The scale of a calf stall has one load cell, fixed at one end and loaded at the other. This part is the seat for the fixed end. Datum: centre of the cell's foot; x across the stall, y along the cell.

- Below lies a 3 mm steel floor channel, flat over x ±68. The part is welded to it.
- The cell's foot, 38 × 44 mm, must sit 8 mm above that floor.
- Two M8 screws at y ±11 come down through the foot and reach 8 mm below it. The floor has clearance holes under them.
- Worst load: one hoof with 800 N, 316 mm along and 150 mm to the side.
- Wet manure and wash water.
- Yearly need: 600.

The seat height and the screws both ask for 8 mm, so the part is a block of 8 mm plate with two M8 threads right through it. The cell tilts about the edge of its foot: 800 N × 294 mm = 235 N m, which puts about 6.4 kN on the farther screw. A full 8 mm of thread, one diameter deep, bears that.

Sideways, 800 N × 150 mm = 120 N m would press the 3 mm floor with about 3.2 kN at the edges of the 38 mm foot if it stood there directly. The pad is 130 mm wide, almost the full flat, and brings that down to about 0.9 kN at its edges. It is 60 mm long, so 8 mm stands out before and behind the foot.

It is laser cut from stainless steel 304 and then tapped. The corners have a 4 mm radius. The steel welds to the channel and needs no coating.

The part in CadQuery (millimetres):

```python
"""Cell pad. Origin on the channel's floor, under the centre of the cell's foot, which stands on z = 8."""

import cadquery as cq

BLOCK_T = 8
PAD_W = 130
PAD_L = 60
CELL_BOLTS = 22

CELL_HOLES = [(0, -CELL_BOLTS / 2), (0, CELL_BOLTS / 2)]

pad = (
    cq.Workplane("XY")
    .rect(PAD_W, PAD_L)
    .extrude(BLOCK_T)
    .edges("|Z")
    .fillet(4)
    .faces(">Z")
    .workplane(origin=(0, 0, BLOCK_T))
    .pushPoints(CELL_HOLES)
    .hole(8)
)

result = pad
```
